- Ends the swing of a robot's powered door at 100°, so that a hand pushing the open door does not load the drive.
- Mounts on the door's upright steel shaft, 15.875 mm in diameter, whose full diameter ends 1.3 mm below the roof plate. It is slid on from the top before the shaft is fitted.
- Datum: the shaft's axis; x toward the tail, y away from the door side. The door opens anticlockwise seen from above.
- The shaft's cross holes lie along x with the door shut. The one for this part is 5 mm wide, centred 7.1 mm below the roof plate.
- The fixed stop is a round screw head, 10 mm across, hanging 6 mm below the roof plate at (−51.7, 15.0).
- Worst push: 100 N at the door's free edge, 350 mm from the axis. Nothing may slip on the shaft.
- 200 a year, indoors.

The push makes 100 × 0.35 = 35 N m. An arm 50 mm long, with a rounded nose of 8 mm radius, meets the stop nearly square, on a lever of 49 mm. The stop then takes about 710 N.

I cut the arm from 9.53 mm plate in 6061-T6 by laser, then ream and cross-drill it. It tapers from a hub of 26 mm to the nose, following the bending moment.

A clamp could creep round the shaft, so a 5 mm cross pin locks the 16 mm bore. A pin 24 mm long reaches 4 mm into each side of the hub. There 35 N m gives 1,750 N on 20 mm², or 88 MPa, well under the alloy's yield of about 275 MPa. The thick plate leaves metal above and below the pin.

The bore has a 0.5 mm chamfer underneath, on the face that meets the shaft first.

CAD program (build123d, mm):

```python
"""Stop arm.

The origin lies on the shaft's axis, at the arm's underside; z is up and x runs along the arm.
With the door shut, this x stands 50 degrees anticlockwise from the brief's x.
"""

import math
from build123d import *

SLAB = 9.53
LENGTH = 550
NECK_HUB = 13
NECK_BORE = 16
CROSS_PIN = 5
LEVER_NOSE = 8
STOP_ARM = 50
STOP_ARM_SHUT = 50


def holes(d, places, on=Location()):
    with Locations(on), Locations(*places):
        Cylinder(d / 2, 2 * LENGTH, mode=Mode.SUBTRACT)


EDGE = 0.5  # lead-in chamfer


def arm(hub, radius):
    """The outline of a lever from its hub to its nose."""
    with BuildSketch() as outline:
        side = math.asin((hub - LEVER_NOSE) / radius)
        Polygon(*[(x + r * math.sin(side), k * r * math.cos(side)) for x, r, k in ((0, hub, -1), (radius, LEVER_NOSE, -1), (radius, LEVER_NOSE, 1), (0, hub, 1))], align=None)
        Circle(hub)
        with Locations((radius, 0)):
            Circle(LEVER_NOSE)
    return outline.sketch


radius = STOP_ARM
bore = NECK_BORE
shut = STOP_ARM_SHUT

with BuildPart() as lever:
    extrude(arm(NECK_HUB, radius), amount=SLAB, dir=(0, 0, 1))
    with Locations(Rot(180, 0, 0)):
        CounterSinkHole(bore / 2, bore / 2 + EDGE, counter_sink_angle=90)
    holes(CROSS_PIN, [(0, SLAB / 2)], Rot(0, 0, -shut) * Plane.YZ.location)

result = lever.part
```
